This part steadies the lower end of a stool's spindle and ties three legs together. Measure heights from the floor and radii from the stool's axis.

The spindle is vertical, 36 mm over thread crests 1 mm wide and 9 mm apart, and may swell by 0.6 mm in damp rooms. It turns, slides, leaves upward and returns with a 35 mm tip, rounded to 5 mm, up to 1.5 mm off centre.

The legs stand 120° apart and lean inward by 16.5°. Their flat inner faces are 22 mm wide and lie at radius 84.4 at height 397. There each leg, 25 mm thick, has a 5.5 mm hole square to its face, countersunk outside for a 5 mm screw.

The part is fitted from below through a ring of 254 mm inside diameter.

The spindle pushes sideways with 590 N; each leg pulls outward with up to 710 N. Yearly need: 5,000.

A plain bore suits a spindle that leaves and returns, since there is no thread to find again. It is 36.8 mm, so 0.2 mm of play is left after swelling. A 4 mm chamfer at the top, with the tip's own rounding, catches far more than the 1.5 mm of stray. Only the crests bear on the 22 mm of straight bore, with about 590 × 9 / (36 × 22) = 7 MPa; beech dents at 8 to 10. That is with the bore full of thread. If the seat is left standing where the spindle is nearly out, one crest bears alone, with 590 / (36 × 1) = 16 MPa, and the full push then dents the upper part of the bore. The dents loosen the guide, so here the part misses the full push. A longer bore is no cure, since the last crest always leaves alone. Nobody may sit on the stool between the point where 19 mm of thread is left in the straight bore, with 590 × 9 / (36 × 19) = 7.8 MPa, and the point where the tip is clear of the disc. Two coloured rings higher up on the spindle must mark this stretch, and the instructions must say: sit only with neither ring or both in view.

The disc is 26 mm beech, routed in one clamping. Its rim slopes with the legs, apart from a 4 mm upright band at the bottom where the cutter runs out. At 176 mm across it passes the ring easily.

A flat leg would touch a round rim along a line only, so each leg gets a flat 0.8 mm deep, about 23 mm wide. A 3.5 mm pilot runs 26 mm in, square to each flat, for a 50 mm screw.

CAD program (CadQuery, mm):

```python
"""Guide disc. Steadies the spindle in a plain bore, and ties the legs together.

Its underside is drawn on z = 0, which is 384 mm above the floor.
"""

from math import cos, radians, tan
import cadquery as cq

THREAD_D = 36
THREAD_PLAY = 0.8  # on the diameter, since wood swells
LEG_ANGLES = (60, 180, 300)
SPLAY = 16.5
LEG = 25
FOOT_R = 215  # to the middle of a foot
DISC_Z = 384
DISC_T = 26
DISC_LAND = 4  # upright band at the lower edge, where the cutter runs out
DISC_FLAT = 0.8  # depth of a leg's seat in the rim
GUIDE_CHAMFER = 4  # leads the sinking spindle back into the bore
PILOT_D = 3.5
PILOT_OVER = 1  # a pilot hole runs on past the screw's tip
DISC_SCREW = 50  # through each leg into the disc
SLOPE = tan(radians(SPLAY))
COS = cos(radians(SPLAY))
DISC_SCREW_Z = DISC_Z + DISC_T / 2
GUIDE_D = THREAD_D + THREAD_PLAY
DISC_PILOT = DISC_SCREW - LEG + PILOT_OVER


def inner_r(z):
    """From the stool's axis to a leg's inner face, at height z."""
    return FOOT_R - LEG / 2 / COS - z * SLOPE


def rim_r(z):
    """Radius of the guide disc, z above its underside."""
    return inner_r(DISC_Z + z) + DISC_FLAT


OUTWARD = (1, 0, SLOPE)
DISC_SEAT = cq.Plane((inner_r(DISC_SCREW_Z), 0, DISC_SCREW_Z - DISC_Z), (0, 1, 0), OUTWARD)

bore, edge = GUIDE_D / 2, rim_r(DISC_LAND)
disc = (
    cq.Workplane("XZ")
    .polyline([
        (bore, 0),
        (edge, 0),
        (edge, DISC_LAND),
        (rim_r(DISC_T), DISC_T),
        (bore + GUIDE_CHAMFER, DISC_T),
        (bore, DISC_T - GUIDE_CHAMFER),
    ])
    .close()
    .revolve(360, (0, 0), (0, 1))
)

seat = cq.Workplane(DISC_SEAT).rect(2 * LEG, 2 * LEG).extrude(LEG)
pilot = cq.Workplane(DISC_SEAT).circle(PILOT_D / 2).extrude(-DISC_PILOT)
for angle in LEG_ANGLES:
    disc = disc.cut(seat.rotate((0, 0, 0), (0, 0, 1), angle))
    disc = disc.cut(pilot.rotate((0, 0, 0), (0, 0, 1), angle))

result = disc
```
